- Left wall of a tow tractor's welded frame; 40 a year, outdoors.
- Datum: x aft, z above ground, in mm. Outer face 480 from the centreline; lower edge at z 100.
- Welded to: apron end at x 90; floor, top z 365, to x 636; hood, z 695, to x 1329; deck, z 537, to x 1755; tail plate's edge, 370 from the centreline; bulkheads, front faces at x 636 and 1165; battery floor between them, top z 133.
- Wheel 400 across, axle at (1413, 200), sprung.
- Flush battery door, x 707–1151, z 175–633; M4 hinge screws at x 1165, z 208, 405, 602, each ±14.
- Charging plate at (505, 243). From there, M6 screws: x −64, 73; z 13, −33. Live M5 heads: x −63, 77 at z 39, −59; x −71, −31, 46, 86 at z −10. Live 10 mm posts: x 7, z 39, −59.
- Docking link at (202, 213): M5 screws ±32, 15 mm plug.
- Lashing hook at (196, 283).
- Keyhole-shaped lamp, 26 × 48, at (1652, 437).
- Shear past the battery: 3 kN.

The battery door decides the thickness. Its opening, 448 × 462 mm, leaves a strip 73 mm high below and one 60 mm high above. If each takes half of the 3 kN, the upper one bends with 1,500 × 224 N mm over 5,720 mm³, or 59 MPa. That is a quarter of what S235 yields at, so 9.53 mm plate will do without a doubler, and it is deep enough for tapped M4 and M6 holes.

I cut all but the M4 holes by laser in the flat and make one bend, at the rear corner with 40 mm outside radius. The M4 holes need a core of 3.3 mm, too narrow for the laser in this plate, and the rear bulkhead covers half of each from behind, so they are drilled and tapped after welding. The return meets the tail plate's edge, so no seam lies on the corner. The upper edge steps with floor, hood and deck.

The wheel arch has a radius of 220 mm, 20 mm clear of the tyre. Holes of 19 mm keep the live posts 4.5 mm from the steel. The lashing eye has the same keyhole shape as the lamp's opening. An opening of exactly the lamp's size, 26 × 48 mm, would leave no play for paint and glue, so both holes are 27 × 49 mm, which gives the lamp 0.5 mm all round.

The model, in FreeCAD:

```python
"""Left side plate."""

import math

import FreeCAD as App
import Part
from FreeCAD import Vector


def polar(radius, degrees, centre=(0, 0)):
    return Vector(centre[0] + radius * math.cos(math.radians(degrees)), centre[1] + radius * math.sin(math.radians(degrees)), 0)


PLATE = 9.53
CLEAR = {3: 3.4, 4: 4.5, 5: 5.5, 6: 6.6, 8: 9, 10: 11, 12: 13.5, 16: 17.5}  # clearance holes of metric screws
SIDES = (-1, 1)
HALF, CORNER = 480, 40
SKIRT = 100
SILL = 365
DECK = 537
STEP = 695
STEP_X = (636, 1329)
REAR_X = 1715
TAIL = REAR_X + CORNER
APRON_END = 90
REAR_PLATE_Y = 370
LEAD_HOLE = 20
SKIRT_WAY = (130, 140)  # x, z of the safety edge's lead, on the right only
EYES, EYE_R, EYE_TIP, EYE_RISE = [(196, 283), (1652, 437)], 13.5, 7.5, 28  # both radii are 0.5 over the lamp's, for paint and glue
BAY_X = (705, 1153)
BAY_Z = (173, 635)
BAY_CORNER = 10
BAY_HINGES, BAY_AXIS = (208, 405, 602), (BAY_X[1] - 1, -HALF - 4)
HINGE_HOLE = (13, 14)
CHARGE_AT = (505, 243)
LONG_BAR, SHORT_BAR = (195, 27, 70), (78, 19, 20)  # length, width, studs from the middle
LONG_BARS, SHORT_BARS = [(7, 39), (7, -59)], [(-51, -10), (66, -10)]
CHARGE_SCREWS = [(x, y) for x in (-64, 73) for y in (13, -33)]
LINK_AT = (202, 213)
LINK_SCREW = 32
AXLE_X = 1413
WHEEL_R = 200
ARCH_CUT = 220
THROUGH = Vector(0, 0, HALF + 1)  # from the middle of the machine to just outside the plate


def outline(corners):
    """A face through corners (x, y) or (x, y, radius)."""
    points, runs = [Vector(c[0], c[1], 0) for c in corners], []
    for k, corner in enumerate(corners):
        here = points[k]
        back, ahead = (points[k - 1] - here).normalize(), (points[(k + 1) % len(points)] - here).normalize()
        radius, half = corner[2] if len(corner) > 2 else 0, back.getAngle(ahead) / 2
        leg = radius / math.tan(half)
        runs.append((here + back * leg, here + (back + ahead).normalize() * (radius / math.sin(half) - radius), here + ahead * leg))
    edges = []
    for before, run in zip(runs[-1:] + runs, runs):
        if (run[0] - before[2]).Length > 1e-6:
            edges.append(Part.LineSegment(before[2], run[0]).toShape())
        if (run[2] - run[0]).Length > 1e-6:
            edges.append(Part.Arc(*run).toShape())
    return Part.Face(Part.Wire(edges))


def holes(points, d, at=(0, 0)):
    """Cutters for round holes at points, counted from at."""
    return [Part.makeCylinder(d / 2, THROUGH.z, Vector(at[0] + x, at[1] + y, 0)) for x, y in points]


def eye_outline():
    """A lashing eye, wide below and narrow above."""
    lean = math.degrees(math.asin((EYE_R - EYE_TIP) / EYE_RISE))
    low = [polar(EYE_R, 180 - lean), Vector(0, -EYE_R, 0), polar(EYE_R, lean)]
    high = [polar(EYE_TIP, a, (0, EYE_RISE)) for a in (lean, 90, 180 - lean)]
    return Part.Face(Part.Wire([
        Part.Arc(*low).toShape(),
        Part.LineSegment(low[2], high[0]).toShape(),
        Part.Arc(*high).toShape(),
        Part.LineSegment(high[2], low[0]).toShape(),
    ]))


def arch_outline():
    """The wheel arch, round above and open below."""
    left_end, right_end = (Vector(AXLE_X + s * ARCH_CUT, WHEEL_R, 0) for s in SIDES)
    top = Vector(AXLE_X, WHEEL_R + ARCH_CUT, 0)
    legs = Part.makePolygon([left_end, Vector(left_end.x, 0, 0), Vector(right_end.x, 0, 0), right_end])
    return Part.Face(Part.Wire(legs.Edges + [Part.Arc(right_end, top, left_end).toShape()]))


def bar_studs():
    return [(x + s * bar[2], y) for bar, spots in ((LONG_BAR, LONG_BARS), (SHORT_BAR, SHORT_BARS)) for x, y in spots for s in SIDES]


def hinge_screws(leaf):
    return [(BAY_AXIS[0] + leaf * HINGE_HOLE[0], z + s * HINGE_HOLE[1]) for z in BAY_HINGES for s in SIDES]


left = True

# The bent sheet, seen from above
sheet = outline([
    (APRON_END, -HALF),
    (TAIL, -HALF, CORNER),
    (TAIL, -REAR_PLATE_Y),
    (TAIL - PLATE, -REAR_PLATE_Y),
    (TAIL - PLATE, -HALF + PLATE, CORNER - PLATE),
    (APRON_END, -HALF + PLATE),
]).extrude(Vector(0, 0, STEP))

# The side view, drawn flat in x and z and then stood up
side = outline([(0, SKIRT), (TAIL + 1, SKIRT), (TAIL + 1, DECK), (STEP_X[1], DECK), (STEP_X[1], STEP), (STEP_X[0], STEP), (STEP_X[0], SILL), (0, SILL)]).extrude(THROUGH)
cutters = [arch_outline().extrude(THROUGH)]
cutters += [eye_outline().translated(Vector(x, z, 0)).extrude(THROUGH) for x, z in EYES]
if left:
    cutters.append(outline([(x, z, BAY_CORNER) for x, z in zip(BAY_X + BAY_X[::-1], (BAY_Z[0],) * 2 + (BAY_Z[1],) * 2)]).extrude(THROUGH))
    cutters += holes(hinge_screws(1), 4)
    cutters += holes(CHARGE_SCREWS, 6, CHARGE_AT)
    cutters += holes(bar_studs() + LONG_BARS, 19, CHARGE_AT)
    cutters += holes([(s * LINK_SCREW, 0) for s in SIDES], CLEAR[5], LINK_AT)
    cutters += holes([(0, 0)], LEAD_HOLE, LINK_AT)
else:
    cutters += holes([SKIRT_WAY], LEAD_HOLE)
side = side.cut(cutters)
side.rotate(Vector(0, 0, 0), Vector(1, 0, 0), 90)

result = sheet.common(side).removeSplitter()
Part.show(result)
```
